The foot carries a robot arm's first joint on a cart's deck. Yearly need: 200. Datum: deck surface and joint axis, angles from +x.

Below: the deck has a 96 mm opening, M6 threads on a 124 mm circle at 40°, 110°, 250° and 320°, and holes on the same circle at 0° and 180° for 5 mm dowels, which are pressed into the foot. The foot is lowered through a cover opening of 140 mm.

Above: the joint unit sits at 121 mm. Its flange is 99 mm across, with twelve M3 screws on a 93 mm circle, the first at 15°. Its body, 85 mm across, centres it and hangs 95 mm down, with plugs under it; wires leave through the deck. The moving link starts 1 mm higher and is 106 mm across. One leg of it, equally wide, overhangs toward 180° while the deck screws are driven from above.

The joint passes on up to 154 N m of tilting moment.

Every face that matters is round and on one axis, so the foot is turned from thick 6061-T6 tube, with the joint's seat cut first.

The outside is 106 mm, flush with the link above. A 96 mm bore clears the hanging body and matches the deck's opening, leaving a 5 mm wall. Its section modulus is 38,300 mm³, so 154 N m gives 4 MPa. At the top the bore closes to 85 mm over a depth of 14 mm; this ring centres the joint unit and has metal for M3 threads 7 mm deep.

The flange is 138 mm across, the most that passes the cover with 1 mm to spare, and 14 mm thick. The worst screw sees about 0.9 kN, little for an M6. At 110° and 250° the screws lie 58.3 mm from the leg's centre line, so a 10 mm head just clears its 53 mm edge.

The part in CadQuery (millimetres):

```python
"""Foot. z = 0 is the joint unit's seat; the deck's surface is at z = -121."""

import math
import cadquery as cq

SHOULDER_HEIGHT = 240
SHOULDER_R = 53
SHOULDER_DOWN = 119
SEAT_RING = 14
FOOT_FLANGE_D, FOOT_FLANGE_T, FOOT_PCD, FOOT_BORE = 138, 14, 124, 96
FOOT_SCREW_ANGLES = (40, 110, 250, 320)  # a driver comes down on each beside the shoulder
FOOT_HEIGHT = SHOULDER_HEIGHT - SHOULDER_DOWN
SEAT_OD = 85
MOUNT_PCD, MOUNT_COUNT, MOUNT_M, MOUNT_START = 93, 12, 3, 15
MOUNT_PITCH, MOUNT_DRILL, MOUNT_THREAD = 0.5, 2.5, 7
SCREW_CLEAR = 6.6
DOWEL_D = 5


def polar(r, angle):
    return r * math.cos(math.radians(angle)), r * math.sin(math.radians(angle))


def turned(profile):
    """The solid of a half section, given as (diameter, z)."""
    return cq.Workplane("XZ").polyline([(d / 2, z) for d, z in profile]).close().revolve(360, (0, 0), (0, 1))


def seat_holes():
    depth = MOUNT_THREAD + 3 * MOUNT_PITCH
    hole = turned([(0, 1), (MOUNT_M, 1), (MOUNT_M, -MOUNT_THREAD), (MOUNT_DRILL, -MOUNT_THREAD),
                   (MOUNT_DRILL, -depth), (0, -depth - 0.3 * MOUNT_DRILL)]).val()
    return (
        cq.Workplane("XY")
        .polarArray(MOUNT_PCD / 2, MOUNT_START, 360, MOUNT_COUNT)
        .eachpoint(lambda place: hole.moved(place))
    )


def foot_profile():
    low = -FOOT_HEIGHT
    return [(FOOT_BORE, low), (FOOT_FLANGE_D - 1, low), (FOOT_FLANGE_D, low + 0.5), (FOOT_FLANGE_D, low + FOOT_FLANGE_T - 1), (FOOT_FLANGE_D - 2, low + FOOT_FLANGE_T),
            (2 * SHOULDER_R, low + FOOT_FLANGE_T), (2 * SHOULDER_R, -0.3), (2 * SHOULDER_R - 0.6, 0), (SEAT_OD + 1, 0), (SEAT_OD, -0.5), (SEAT_OD, -SEAT_RING), (FOOT_BORE, -SEAT_RING - 4)]


FOOT_SCREWS = [polar(FOOT_PCD / 2, a) for a in FOOT_SCREW_ANGLES]
FOOT_DOWELS = [(FOOT_PCD / 2, 0), (-FOOT_PCD / 2, 0)]


def flange_holes(points, d):
    return (
        cq.Workplane("XY", origin=(0, 0, -FOOT_HEIGHT - 1))
        .pushPoints(points)
        .circle(d / 2)
        .extrude(FOOT_FLANGE_T + 2)
    )


def make_foot():
    return (
        turned(foot_profile())
        .cut(seat_holes())
        .cut(flange_holes(FOOT_SCREWS, SCREW_CLEAR))
        .cut(flange_holes(FOOT_DOWELS, DOWEL_D))
    )


result = make_foot()
```
